- Part of a slipping clutch on a robot's motor shaft. It presses on a steel catch wheel and must turn with the shaft, so that the wheel rubs on this part and not on the spring above.
- Datum: the shaft's axis.
- Shaft: 19.95 mm, with two opposite keyways 3 mm wide whose floors lie 8.7 mm from the axis.
- Below: the catch wheel, carried on a land from 37 to 42 mm diameter.
- Above: a disc spring whose rim presses at 40 mm diameter with up to 1000 N.
- Friction torque on this face: 3 N·m at most.
- Axial room is short.
- Runs dry.
- 12,000 a year.

Two tabs in the keyways do the driving. Each takes 3 / 2 / 0.0094 = 160 N on a contact 0.5 mm thick and about 0.9 mm deep, or some 350 MPa. Mild steel would yield there; hard spring steel strip doesn't, and it wears slowly against the wheel.

The washer is 0.5 mm thick to save height. It needs no stiffness of its own, because the spring's rim presses right over the land below.

At 42 mm across it reaches 1 mm beyond the spring's rim and matches the land. The bore is 20.1 mm. The tabs are 2.8 mm wide and stop 0.1 mm above the keyway floors, so the washer slides freely as the clutch is set. A compound die blanks bore, tabs and rim in one stroke, which keeps them concentric.

The model, in CadQuery:

```python
"""Large pressure washer. Turns with the shaft, so that the catch wheel slips on it and not on the spring above."""

import cadquery as cq

TAB_WAY_R = 8.7
TAB_PLAY = 0.1
CAM_KEY = 3
WASHER_T = 0.5
STAR_BORE_R = 10.05

clutch_d = 40  # diameter of the brake's disc spring
friction_r = clutch_d / 2 + 1


def keyed_bore():
    """Fits the shaft's tail, with a tab in each keyway."""
    tab_x = TAB_WAY_R + TAB_PLAY + CAM_KEY / 2
    tabs = (
        cq.Workplane("XY")
        .pushPoints([(tab_x, 0), (-tab_x, 0)])
        .rect(CAM_KEY, CAM_KEY - 2 * TAB_PLAY)
        .extrude(WASHER_T)
        .edges("|Z")
        .fillet(0.25)
    )
    return cq.Workplane("XY").circle(STAR_BORE_R).extrude(WASHER_T).cut(tabs)


washer = cq.Workplane("XY").circle(friction_r).extrude(WASHER_T).cut(keyed_bore())

result = washer
```
